Each of a camera gimbal's two direct-drive motors needs a fixed part that holds its stator and bearings. Heights are from the face of the link that it is screwed to. That link has a pilot hole 11.04 mm across and 1.7 mm deep, and clearance holes for three M2 screws equally spaced on a 16 mm circle. Two 684 bearings, 9 mm across and 4 mm wide, must have their outer faces at -1.5 and 18.5 mm to suit the shaft's stops. The stator has an 11 mm bore and stands from 6.5 to 14.5 mm. The rotor, 31 mm across, starts at 3.6 mm. The stator's lead, 1.6 mm thick and with its plug already fitted, passes at radius 10.3 mm, opposite one screw, in a bush 3.6 mm across. A landing puts 6 N on the shaft up to 57 mm from the face, on the link's side. Motor torque is 0.05 N m at most. Make 8,000 a year.

Both bearing seats, the stator's seat and the pilot must share one axis, so I turn the part from 6061-T6 bar in two set-ups and anodise it.

A disc 36 mm across and 3 mm thick covers the rotor and leaves it 0.6 mm of room. Its three screw holes, drawn plain, are tapped M2 right through. From it rises a tube just under 11 mm across, which the stator slides over and is bonded to; a 13 mm shoulder stops it at 6.5 mm. The tube's other end is an 11 mm spigot for the link's pilot.

The bearings go in from opposite ends against a shoulder with a 7.6 mm bore. Their centres are 16 mm apart, so 6 N at 57 mm loads the near one with about 28 N. The seat at the link's end is a light press. The far seat has 0.02 mm of play for retaining compound, so that bearing can arrive on the shaft without pressing through its balls.

The lead's hole is 3.4 mm, which squeezes the bush. A 1.7 mm slit runs from it to the rim, so the lead is laid in sideways with its plug on.

The part in CadQuery (millimetres):

```python
"""Gimbal motor flange."""

import math
import cadquery as cq

BEARING_D = 9
BEARING_WIDTH = 4
STACK, TUBE_BORE, TUBE_D, SHOULDER_D = 20, 7.6, 11, 13  # the bearing tube: over both bearings, between them, under the stator and below it
PRESS = 0.02
BEARING_PRESS = 0.01
BEARING_BOND = 0.02  # play in the upper bearing's seat, F7, which retaining compound fills
FLANGE_D, FLANGE_THICK, SPIGOT, FLANGE_PCD = 36, 3, 1.5, 16
LEAD_R, LEAD_ANGLE, LEAD_D, LEAD_SLIT = 10.3, 225, 3.4, 1.7  # the lead rises between two coils, well inside the rotor, and is laid in through the slit with its plug on
GIMBAL_STATOR = dict(d=25, bottom=6.5, high=8)


def circle(radius, count, start=0.0):
    return [(radius * math.cos(a), radius * math.sin(a)) for a in (math.radians(start + 360 * k / count) for k in range(count))]


def turned(profile):
    """A piece from its (radius, z) outline."""
    return cq.Workplane("XZ").polyline(profile).close().revolve(360, (0, 0, 0), (0, 1, 0))


def bearing_seat(mouth, way):
    """The lower seat (way 1) is a press fit, the upper one (-1) a sliding fit."""
    bore, floor = (BEARING_D + (-BEARING_PRESS if way > 0 else BEARING_BOND)) / 2, mouth + way * BEARING_WIDTH
    return [(bore + 0.3, mouth), (bore, mouth + way * 0.3), (bore, floor), (TUBE_BORE / 2, floor)]


def bearing_tube(foot, seat):
    """From the stator's shoulder over the tube's end and down its bore. Each bearing goes in from its own end, against the shoulder between them."""
    top, r = foot + STACK, TUBE_D / 2 - PRESS
    return [(SHOULDER_D / 2, seat), (r, seat), (r, top - 0.3), (r - 0.2, top), *bearing_seat(top, -1), *bearing_seat(foot, 1)[::-1]]


FLANGE_SCREWS = circle(FLANGE_PCD / 2, 3, LEAD_ANGLE - 180)


def lead_way(width, height):
    """A slot from the place of a gimbal motor's lead out past the rim."""
    return (
        cq.Workplane("XY")
        .pushPoints(circle((LEAD_R + FLANGE_D / 2) / 2, 1, LEAD_ANGLE))
        .slot2D(FLANGE_D / 2 - LEAD_R + width, width, LEAD_ANGLE)
        .extrude(height)
    )


r, pilot = FLANGE_D / 2, TUBE_D / 2
flange = (
    turned([(pilot - 0.3, -SPIGOT), (pilot, 0.3 - SPIGOT), (pilot, 0), (r - 0.4, 0), (r, 0.4), (r, FLANGE_THICK - 0.4), (r - 0.4, FLANGE_THICK), (SHOULDER_D / 2, FLANGE_THICK),
            *bearing_tube(-SPIGOT, GIMBAL_STATOR["bottom"])])
    .copyWorkplane(cq.Workplane("XY", origin=(0, 0, FLANGE_THICK)))
    .pushPoints(FLANGE_SCREWS)
    .hole(2)
    .pushPoints(circle(LEAD_R, 1, LEAD_ANGLE))
    .hole(LEAD_D)
    .cut(lead_way(LEAD_SLIT, FLANGE_THICK))
)

result = flange
```
